- Joins one landing leg to the underside of a spraying drone's hub.
- Datum: the point where the leg's axis meets the hub plate's underside; x outward, z up.
- Hub plate: 2 mm thick, with 5.5 mm holes at x = -19 and x = 10 for M5 x 10 screws from above.
- Leg: 20 mm tube, splayed outward 24° from vertical. Its top end lies 20.2 mm down the axis, with a 4.3 mm cross hole along y, 13 mm from the end. It must pull out for repair.
- Brace: a 2.5 mm plate on edge, against a flat face 12 mm from the leg's axis. M4 x 35 bolts run along y at (-5, -6.5) and through the leg's cross hole.
- Worst load: hard landing on one side, 370 N up at the skid, 175 mm outboard.
- Mud and spray.
- Yearly need: 1,200.

The landing gives 370 × 0.175 = 65 N m. Two M5 screws 29 mm apart would put over 2 kN into a 2 mm plate, so the brace has to take that moment. Its two bolts are 30 mm apart and carry about 2.1 kN each.

That makes the bracket a flat shape, 24 mm thick, with the brace lying on its side. I mill the profile from 6061 in one setting, then bore the socket at 24°. At 1,200 a year this needs no casting tool.

The socket is 20.2 mm wide and 26 mm deep, so its cross bolt sits halfway. A 0.6 mm lead-in helps the tube enter. The collar is 26 mm wide, which leaves 2.9 mm beside the bore in the plane of bending.

The flange is 10 mm thick and gives the M5 screws 8 mm of thread. The inner hole goes through. The outer one lies above the leg's socket, so it is blind, with about 3 mm of metal left below.

CAD program (FreeCAD, mm):

```python
"""Leg bracket. The leg's axis meets the lower plate at the origin."""

import math
import FreeCAD as App
import Part
from FreeCAD import Vector

ARM_Z = 408
ARM_PLAY = 1
PLATE_T = 2
DECK_Z = ARM_Z - ARM_PLAY
LOWER_Z = DECK_Z - PLATE_T
M4_CROSS = 4.3
SKID_Z = 12
LEG_D = 20
LEG_SPLAY = 24
LEG_TO = 410
SOCKET_PLAY, LEAD_IN = 0.2, 0.6
COLLAR_W, COLLAR_T = 26, 24
BRACKET_SOCKET, BRACKET_FLANGE, BRACKET_SCREWS, BRACKET_THREAD = 26, (-26, 18, 10), (-19, 10), 10.5
BRACE_BOLT = (-5, -6.5)
TAN, COS = math.tan(math.radians(LEG_SPLAY)), math.cos(math.radians(LEG_SPLAY))
SOCKET_DEPTH = (LOWER_Z - SKID_Z) / COS - LEG_TO


def polar(r, angle, across=0.0):
    """The point r along a ray at that angle, and so far to the ray's left."""
    c, s = math.cos(math.radians(angle)), math.sin(math.radians(angle))
    return (r * c - across * s, r * s + across * c)


def tapped_hole(d, pitch, thread, drilled):
    """A blind tapped hole down from z = 0, with the drill's point."""
    core = (d - pitch) / 2
    points = [(0, 0), (d / 2, 0), (d / 2, -thread), (core, -thread), (core, -drilled), (0, -drilled - 0.6 * core)]
    half = Part.Face(Part.makePolygon([Vector(r, 0, z) for r, z in points + points[:1]]))
    return half.revolve(Vector(0, 0, 0), Vector(0, 0, 1), 360)


def along_leg(across, along):
    """A point of the leg's plane, from its axis: so far outward and so far up along it."""
    x, z = polar(across, LEG_SPLAY, along)
    return Vector(x, 0, z)


LEG_UP = along_leg(0, 1)


def leg_lead_in(mouth):
    """The chamfer of a leg's bore, whose mouth lies so far along the leg."""
    r = (LEG_D + SOCKET_PLAY) / 2
    return Part.makeCone(r + LEAD_IN + 1, r - 1, LEAD_IN + 2, along_leg(0, mouth - 1), LEG_UP)


def cross_hole(d, centre):
    """A hole along y, right through the bracket."""
    return Part.makeCylinder(d / 2, COLLAR_T + 2, centre - Vector(0, COLLAR_T / 2 + 1, 0), Vector(0, 1, 0))


def fillet_corners(body, corners, radius):
    """Rounds the edges along y that pass through these corners of the profile."""
    edges = [e for e in body.Edges if any((e.CenterOfMass - p).Length < 0.01 for p in corners)]
    return body.makeFillet(radius, edges)


def bracket_body():
    left, right, t = BRACKET_FLANGE
    half, mouth = COLLAR_W / 2, -SOCKET_DEPTH - BRACKET_SOCKET
    heel = Vector(left, 0, -t)
    inner = Vector(t * TAN - half / COS, 0, -t)
    mouth_in, mouth_out = along_leg(-half, mouth), along_leg(half, mouth)
    points = [Vector(left, 0, 0), heel, inner, mouth_in, mouth_out,
              Vector(right, 0, (half / COS - right) / TAN), Vector(right, 0, 0)]
    side = Part.Face(Part.makePolygon(points + points[:1]))
    side.translate(Vector(0, -COLLAR_T / 2, 0))
    body = side.extrude(Vector(0, COLLAR_T, 0))
    body = fillet_corners(body, [inner], 6)
    return fillet_corners(body, [heel, mouth_in, mouth_out], 2)


bracket = bracket_body()
bracket = bracket.cut(Part.makeCylinder((LEG_D + SOCKET_PLAY) / 2, BRACKET_SOCKET + 1, along_leg(0, -SOCKET_DEPTH), LEG_UP * -1))
bracket = bracket.cut(cross_hole(M4_CROSS, along_leg(0, -SOCKET_DEPTH - BRACKET_SOCKET / 2)))
bracket = bracket.cut(leg_lead_in(-SOCKET_DEPTH - BRACKET_SOCKET))
bracket = bracket.cut(cross_hole(M4_CROSS, Vector(BRACE_BOLT[0], 0, BRACE_BOLT[1])))
bracket = bracket.cut(Part.makeCylinder(5 / 2, BRACKET_FLANGE[2] + 3, Vector(BRACKET_SCREWS[0], 0, 0), Vector(0, 0, -1)))
bracket = bracket.cut(tapped_hole(5, 0.8, BRACKET_THREAD, BRACKET_THREAD + 2.5).translated(Vector(BRACKET_SCREWS[1], 0, 0)))

result = bracket
Part.show(result)
```
